- Two of these are pinched between finger and thumb, gloved or bare, to unlock a folding ice gripper on a walking stick.
- Datum: the knob's inner end, on the axis of the wire stub that carries it.
- Stub: 3 mm stainless wire, threaded M3 x 0.5, reaching 7 mm outward from the datum.
- Motion: 5 mm inward along the axis, at up to 30 N.
- Room: 17 mm outward from the datum. The inner 2 mm must stay within a 4 mm radius, to pass a clamp screw.
- It must stand a 50 N outward pull and not work loose.
- Frost, slush and road salt.
- 120,000 a year.

The finger pushes on the outer end and the clamp screw crowds the inner one, so the knob is a cone. It grows from about 7 mm across at the inner end to 10.9 mm near the outer one, over a length of 12 mm. A dimple, 6 mm wide and 1.5 mm deep, keeps the fingertip from sliding off and takes out some of the thick plastic there.

PA6 is tough in frost, unharmed by common salt and less cold to touch than metal. Moulding suits the numbers. The mould parts at the widest line, and the cone gives its own draft.

A pin forms a 2.5 mm bore, 9 mm deep, which is then tapped M3 for 8 mm. The stub fills 7 mm of that. A 50 N pull puts only about 1.5 MPa on the plastic thread, so no metal insert is needed. Thread locker stops the knob from unscrewing. It must be a cyanoacrylate kind made for plastics, as the common anaerobic kind needs active metal to set and hardly sets between stainless steel and PA6.

The model, in OpenSCAD:

```openscad
// Knob.

$fn = 96;

WIRE = 3;
KNOB_L = 12;
KNOB_SMALL = 7;
KNOB_WIDE = 11.5;
KNOB_SMALL_R = 1;
KNOB_WIDE_R = 1.5;
KNOB_THREAD = 8;  // tapped M3 x 0.5 and screwed on with thread locker
KNOB_CORE = 2.5;
KNOB_CORE_L = 9;
DIMPLE_D = 6;  // finger dimple that cores out the wide end
DIMPLE_DEEP = 1.5;
DIMPLE_R = (pow(DIMPLE_D / 2, 2) + pow(DIMPLE_DEEP, 2)) / (2 * DIMPLE_DEEP);

eps = 0.01;
lean = atan((KNOB_WIDE - KNOB_SMALL) / 2 / KNOB_L);  // of the wall from the axis

function arc(centre, r, from, to, steps = 24) = [
    for (i = [0:steps])
        let (a = from + (to - from) * i / steps)
        centre + r * [cos(a), sin(a)]
];

module dimple() {
    translate([0, 0, KNOB_L - DIMPLE_DEEP + DIMPLE_R])
        sphere(r = DIMPLE_R);
}

module profile() {
    small_x = KNOB_SMALL / 2 - KNOB_SMALL_R * tan((90 - lean) / 2);
    wide_x = KNOB_WIDE / 2 - KNOB_WIDE_R * tan((90 + lean) / 2);
    polygon(concat(
        [[0, 0]],
        arc([small_x, KNOB_SMALL_R], KNOB_SMALL_R, -90, -lean),
        arc([wide_x, KNOB_L - KNOB_WIDE_R], KNOB_WIDE_R, -lean, 90),
        [[0, KNOB_L]]
    ));
}

module knob() {
    difference() {
        rotate_extrude() profile();
        dimple();
        translate([0, 0, -eps])
            cylinder(d = WIRE, h = KNOB_THREAD + eps);
        translate([0, 0, -eps])
            cylinder(d = KNOB_CORE, h = KNOB_CORE_L + eps);
    }
}

knob();
```
